- Softens the end of bending in a prosthetic knee, just before metal meets metal.
- It lies in a pocket in an upright aluminium face: 7.4 mm wide, 13.4 mm long, 2.3 mm deep, with 2.7 mm corner radii. Glue on the pocket's floor holds it there.
- A flat metal arm closes on that face. The pocket is 22 mm from the knee axis.
- Contact should begin at about 120 degrees of bend. At 122 degrees the arm lies on the metal round the pocket, and nothing may hold it off.
- Some grease and sweat nearby.
- 100 a year.

Over the last two degrees the arm travels 22 × sin 2° = 0.77 mm at the pocket. The pad should stand proud by about that much, so 3 mm of rubber in a 2.3 mm pocket leaves 0.7 mm to squeeze.

Rubber changes shape but hardly changes volume, so it needs somewhere to go. The pad is 5 × 12 mm with 2 mm corners, which leaves 1.2 mm free along each side and 0.7 mm at each end. Its volume is 170 mm³ and the pocket holds 214 mm³, so it can be pressed flush and the arm still reaches the metal. A pad that filled the pocket would hold the arm off.

A pad 6 mm wide could do just that. At exactly 3 mm thick its 206 mm³ would fit, but 3 mm rubber sheet may be 0.3 mm thicker, which makes 226 mm³, 6% more than the pocket holds. At 5 mm wide, even 3.3 mm sheet makes only 187 mm³, which leaves 27 mm³ for the glue and for the tolerance of the cut.

NBR withstands grease. The outline is flat and 3 mm is a sheet thickness, so a laser cuts it and no mould is needed.

The part in FreeCAD (millimetres):

```python
"""Flexion pad."""

import FreeCAD as App
import Part
from FreeCAD import Vector

PAD_T = 3
PAD_W = 5  # leaves the rubber room in the pocket, even if the sheet is 3.3 thick
FLEXION_PAD_L = 12

pad = Part.makeBox(PAD_W, FLEXION_PAD_L, PAD_T, Vector(-PAD_W / 2, -FLEXION_PAD_L / 2, 0))
upright_edges = [e for e in pad.Edges if abs(e.CenterOfMass.z - PAD_T / 2) < 0.01]
pad = pad.makeFillet(2, upright_edges)

result = pad
Part.show(result)
```
